- Carries eight copper contact fingers that rock on it in a breaker pole.
- Datum: the middle of its length. Two inner plates start at 37.5 mm each side and two outer arms at 56.5 mm. All are 3 mm thick with 8 mm holes.
- The fingers, 6 mm thick at 9 mm pitch, have 8 mm holes, with loose rings between them. They run hot and dry and must find their own seat on the fixed contacts.
- Fixed walls stand 62 mm each side.
- It must stay put endways and come out for repair.
- Load: 3.2 kN across the axis at a fault's peak, spread over the fingers.
- The fingers carry 2,000 A at 50 Hz, and steel frame parts surround them: this part must not complete an iron ring.
- 1,500 needed yearly.

Ordinary pin steel would close a magnetic path round the current, and soft stainless is too weak. Taken as supported only by the inner plates, 78 mm between their middles, the spindle sees about 35 N m. At 7.8 mm diameter that is 750 MPa. Hard 301 stainless stands it and is only weakly magnetic, so I turn and grind the spindle from that and passivate it.

The diameter leaves 0.2 mm of play in the 8 mm holes, so hot, dry fingers stay free and their tips can bed flat. The length is 119 mm, flush with the outer arms and 2.5 mm clear of each wall.

Grooves 0.8 mm wide and 6 mm at the root take standard clips. They start 40.8 mm from the middle, just outside the inner plates, where bending already falls off towards the arms. Both ends have 0.5 mm chamfers for threading through plates, fingers and rings.

CAD program (OpenSCAD, mm):

```openscad
// Spindle.

$fn = 96;

PIN_CHAMFER = 0.5;
CLIP_GROOVE = 6;
CLIP_D = 12;
GROOVE_W = 0.8;
END_PLAY = 0.3;
PLATE_T = 3;
ARM_X = 56.5;
CAGE_X = 37.5;
SPINDLE_D = 7.8;  // the fingers run hot and dry on it, and their tips bed flat
CARRIER_W = 2 * (ARM_X + PLATE_T);
SPINDLE_GRIP = CAGE_X + PLATE_T + END_PLAY;
eps = 0.01;

module ring(outside, bore, length) {
    difference() {
        cylinder(d = outside, h = length);
        translate([0, 0, -eps])
            cylinder(d = bore, h = length + 2 * eps);
    }
}

module chamfered_pin(d, length, c) {
    hull() {
        cylinder(d = d, h = length - 2 * c, center = true);
        cylinder(d = d - 2 * c, h = length, center = true);
    }
}

difference() {
    chamfered_pin(SPINDLE_D, CARRIER_W, PIN_CHAMFER);
    for (z = [SPINDLE_GRIP, -SPINDLE_GRIP - GROOVE_W])
        translate([0, 0, z])
            ring(CLIP_D, CLIP_GROOVE, GROOVE_W);
}
```
